- Purpose: keep a stack of loose transformer sheets pressed to 126.5 mm after it leaves its fixture, until cast resin takes over. Unpressed, the stack is up to 2.7% thicker.
- There is one on each outer leg. The leg is 206 long and 38 wide, and mustn't be drilled, as it is full of magnetic flux.
- Pads 25 wide and 3 thick lie on the leg's front and back, with their ends mitred at 45°.
- Hold the leg shut with about 1,500 N at each end.
- The sheets are earthed by one seam elsewhere; nothing else may connect their edges.
- Beyond the leg's lower end there is 6.5 mm to the resin's surface, of which 5 must stay resin. Beyond the upper end there is 16 to the case.
- Temperature: about 130 °C, estimated.
- 4,000 a year, two per transformer.

With no holes allowed, the clamp has to go round the leg. At the lower end it may be only 1.5 mm thick, which rules out a buckle or a bolted bar. It also crosses the edge of every sheet at both ends, so a steel strap would connect them.

I wind glass banding tape round leg and pads while the fixture still presses the stack. Three turns at 500 N each give the 1,500 N wanted at each end. The band is 19 wide and 1 thick, so it carries 1,500 / 19 = 79 MPa. It leaves 5.5 mm of resin over itself at the lower end.

At 19 wide it lies on the 25 mm pads with 3 to spare on each side. It follows their mitred ends, so it turns each corner in two steps of 45°.

Winding it in place needs no closing piece, and the tension is set as the tape goes on.

The part in OpenSCAD (millimetres):

```openscad
// Core band.

$fn = 96;

CENTRE_LEG = 76;
WINDOW_L = 130;
LEG = CENTRE_LEG / 2;
CORE_L = WINDOW_L + 2 * LEG;
PACKET = 1.1;
PACKETS = 115;
STACK = PACKET * PACKETS;
BAND_PAD_T = 3;
BAND_W = 19;
BAND_T = 1;

module leg() {
    hull() {
        square([CORE_L, STACK], center = true);
        square([CORE_L - 2 * BAND_PAD_T, STACK + 2 * BAND_PAD_T], center = true);
    }
}

module core_band() {
    rotate([90, 0, 90])
        linear_extrude(BAND_W, center = true)
            difference() {
                offset(r = BAND_T) leg();
                leg();
            }
}

core_band();
```
